- Cross frame in an inspection drone's fuselage. It ties the lower shell to two longerons and keeps the shell in shape.
- Datum: centre plane, and the shell's lowest outside point. All in mm.
- Lower shell: outside a superellipse, exponent 2.8, half width 91, depth 131, its centre 131 up. The wall is 3.2 here, with a groove 2.4 wide to glue the frame into.
- Longerons: 2 thick, centred at x ±53, from 40 to 89 up. The frame comes onto them from below; their slots, open downward, end 43.5 up.
- The upper shell's lip hangs down along the wall to 77.
- Two 1.8 leads cross at x 12, 33 up.
- Load: up to 28 N downward, from a payload in the shell at 3 g.
- Damp air, up to 35 °C outside.
- 60 a year.

The piece is flat and lightly loaded, so I rout it from 2 mm phenolic laminate, which fits the groove with 0.2 mm a side. The outline follows the shell's inside, less 0.1 mm for glue.

It has to rise past both longerons. Above a sill at 47 mm I therefore cut away the middle, 113 wide, which clears the longerons' outer faces by 2.5. Two horns stay against the shell and end at 75, 2 mm below the upper shell's lip.

Slots in the sill, 2.2 wide, go down to 43.5 and meet the longerons' slots. The cutter's reliefs lie beside the slot's floor, so the floor stays flat and sets the height. A downward load is held by glue alone: 14 N at each lap on some 10 mm² is 1.4 MPa.

A window of 56 × 27 mm below the sill passes the two leads and saves mass, with at least 8 mm of plate left above and below it.

The model, in build123d:

```python
"""Bulkhead B, lying flat. Its y is the height, and the shell's lowest outside point is at y = 137."""

import math
from bisect import bisect
from build123d import *

GLUE = 0.1  # bond line
SEAM = 0.4  # gap round hatches and covers
FUSELAGE = [(-436, 0, 226, 226, 226), (-400, 40, 191, 231, 257), (-350, 61, 169, 239, 276), (-280, 77, 153, 248, 290),
            (-200, 85, 143, 257, 300), (-110, 89, 138, 265, 309), (-41, 91, 137, 268, 312), (100, 91, 137, 268, 312),
            (200, 89, 139, 265, 307), (300, 82, 145, 255, 296), (400, 63, 156, 238, 275), (470, 41, 174, 223, 251), (516, 0, 214, 214, 214)]
FUSELAGE_FULL = (2.3, 2.8)  # fullness above and below the chine: 2 is an ellipse
FUSELAGE_WALL = 1.5
DOUBLER_T = 3.2
PLATE = 2
SLOT = PLATE + 2 * GLUE
BULKHEADS, BULKHEAD_GAP, BULKHEAD_SILL = ((-256, 240), (-28, 212), (284, 212), (358, 232)), 113, 184  # y and top; the opening
LONGERON_X = 53
LONGERON_Z = (177, 226)
LAP_Z = (LONGERON_Z[0] + BULKHEAD_SILL) / 2  # longerons and bulkheads are halved into each other, and seat here
SWITCH_AT = (0, -236, 154)
SWITCH_WELL = (34, 28)
CUT = Mode.SUBTRACT


def sin(degrees):
    return math.sin(math.radians(degrees))


def cos(degrees):
    return math.cos(math.radians(degrees))


def section(rows, y):
    """Half width, keel, chine and crown at y, on curves that don't overshoot the rows and close round where a row has no width."""
    table = [(r[1] ** 2, (r[3] - r[2]) ** 2, r[3], (r[4] - r[3]) ** 2) for r in rows]
    rates = [[(q - p) / (s[0] - r[0]) for p, q in zip(a, b)] for r, s, a, b in zip(rows, rows[1:], table, table[1:])]
    slopes = [rates[0], *([2 * p * q / (p + q) if p * q > 0 else 0 for p, q in zip(a, b)] for a, b in zip(rates, rates[1:])), rates[-1]]
    k = min(max(bisect([r[0] for r in rows], y) - 1, 0), len(rows) - 2)
    step = rows[k + 1][0] - rows[k][0]
    t = (y - rows[k][0]) / step
    half, below, chine, above = ((1 + 2 * t) * (1 - t) ** 2 * a + t * (1 - t) ** 2 * step * p + t * t * (3 - 2 * t) * b + t * t * (t - 1) * step * q
                                 for a, b, p, q in zip(table[k], table[k + 1], slopes[k], slopes[k + 1]))
    return math.sqrt(half), chine - math.sqrt(below), chine, chine + math.sqrt(above)


def girth(rows, full, y, angle, wall=0):
    """The point of the section at y that lies angle degrees above the chine, wall inside the skin."""
    half, keel, chine, crown = section(rows, y)
    if wall:
        inset = [wall * math.hypot(1, b - a) for a, b in zip(section(rows, y - 0.5), section(rows, y + 0.5))]
        half, keel, crown = half - inset[0], keel + inset[1], crown - inset[3]
    high, n = (crown - chine, full[0]) if sin(angle) >= 0 else (chine - keel, full[1])
    reach = (abs(cos(angle)) ** n + abs(sin(angle)) ** n) ** (-1 / n)
    return Vector(half * reach * cos(angle), y, chine + high * reach * sin(angle))


def oval(rows, full, y, wall=0):
    edges = []
    for side in (1, -1):
        points = [girth(rows, full, y, side * 15 * k, wall) for k in range(13)]
        rise = Vector(0, 0, points[1].Z - points[0].Z)
        edges.append(Edge.make_spline(points, [rise, -rise], parameters=list(range(13)), scale=False))
    return Wire(edges)


def halving(way):
    """Half of a cross lap, open toward way along y. The cutter's reliefs lie beside its floor, which stays flat."""
    with BuildSketch() as slot:
        with Locations((0, way * 5)):
            Rectangle(SLOT, 10)
        with Locations((0, way * SLOT / 2)):
            SlotCenterToCenter(SLOT + 2 * GLUE, SLOT)
    return slot.sketch


def bulkhead(y, top, wall=FUSELAGE_WALL, notched=False):
    """It lies flat, with the aircraft's z as its y, and follows the narrower of its two faces."""
    narrow = y + math.copysign(PLATE / 2, y)
    outline = Plane.XZ.offset(-narrow).to_local_coords(Face(oval(FUSELAGE, FUSELAGE_FULL, narrow, wall + GLUE)))
    with BuildPart() as plate:
        with BuildSketch():
            add(outline if outline.normal_at().Z > 0 else -outline)
            with Locations((0, top + 50)):
                Rectangle(300, 100, mode=CUT)
            with Locations((0, BULKHEAD_SILL + 60)):
                RectangleRounded(BULKHEAD_GAP, 120, 1.5, mode=CUT)
            add([Pos(x, LAP_Z) * halving(1) for x in (-LONGERON_X, LONGERON_X)], mode=CUT)
            keel = section(FUSELAGE, y)[1]
            with Locations((0, (keel + BULKHEAD_SILL) / 2 + 2)):
                SlotOverall(56, BULKHEAD_SILL - keel - 20, mode=CUT)
            if notched:  # not in this frame
                with Locations((0, SWITCH_AT[2] + PLATE + SEAM - 10)):
                    RectangleRounded(SWITCH_WELL[0] + 2 * (FUSELAGE_WALL + SEAM), 20, 1.5, mode=CUT)
        extrude(amount=PLATE)
    return plate.part


result = bulkhead(*BULKHEADS[1], DOUBLER_T)
```
